A 16 kg battery slides into a robot from the rear, across a flat steel deck. Something must halt it at the right depth and hold it there when the robot brakes.

Positions are from the battery's front face, on the centre line, at deck level:
- The battery's face is flat, 200 wide and 212 high.
- A round bearing housing, 114 across, stands on the deck with its centre 93.5 ahead of that face.
- The deck is 8 thick and can be drilled and tapped.

Braking at 3 m/s² gives 48 N. A fitter who shoves the battery home may give 300 N, at any height that the part offers.

The robot works in dry halls. Yearly need: 200.

A bent angle screwed to the deck is enough here. It is 3 mm S235, laser-cut, bent once and zinc plated.

The upright is 120 mm wide and 40 mm high, so a battery that arrives slightly askew still meets a broad face. If the fitter's 300 N lands on the top edge, it acts 37 mm above the foot: 11 N m on 120 × 3²/6 = 180 mm³, or 62 MPa. Braking asks far less.

The foot points away from the battery, so its screws never lie under the sliding case. It ends 25.5 mm ahead of the battery's face and leaves 11 mm to the bearing housing. Two 5.5 mm holes, 80 mm apart, take M5 screws into the deck.

The part in CadQuery (millimetres):

```python
"""Battery stop. The battery's front face meets it at y = -1.5; x runs across the robot from the centre line, and z = 0 is the deck."""

import cadquery as cq

SIDES = (-1, 1)  # left, right
CLEAR = {3: 3.4, 4: 4.5, 5: 5.5, 6: 6.6, 8: 9, 10: 11, 12: 13.5}  # ISO 273 clearance holes
SHELL_REAR = 360
RIM_INSET = 6.5  # the battery's rear face lies so far inside the robot's shell
RIM_REAR = SHELL_REAR - RIM_INSET
BATTERY_L = 260
FOOT_OUT = 24
FOOT_LINE = 15
BATTERY_STOP_W, BATTERY_STOP_H, BATTERY_STOP_T = 120, 40, 3
BATTERY_STOP_X = RIM_REAR - BATTERY_L - BATTERY_STOP_T / 2
BATTERY_STOP_SCREWS = [(BATTERY_STOP_X - FOOT_LINE, s * 40) for s in SIDES]


def angle(length, high, t):
    """An upright along x with its middle at y = 0, and a foot toward +y; the inside radius of the bend is t."""
    return (
        cq.Workplane("YZ")
        .moveTo(FOOT_OUT, 0)
        .lineTo(1.5 * t, 0)
        .tangentArcPoint((-t / 2, 2 * t), relative=False)
        .lineTo(-t / 2, high)
        .lineTo(t / 2, high)
        .lineTo(t / 2, 2 * t)
        .tangentArcPoint((1.5 * t, t), relative=False)
        .lineTo(FOOT_OUT, t)
        .close()
        .extrude(length / 2, both=True)
    )


screw_holes = (
    cq.Workplane("XY")
    .pushPoints([(y, FOOT_LINE) for _, y in BATTERY_STOP_SCREWS])
    .circle(CLEAR[5] / 2)
    .extrude(BATTERY_STOP_T)
)

stop = angle(BATTERY_STOP_W, BATTERY_STOP_H, BATTERY_STOP_T).cut(screw_holes)

result = stop
```
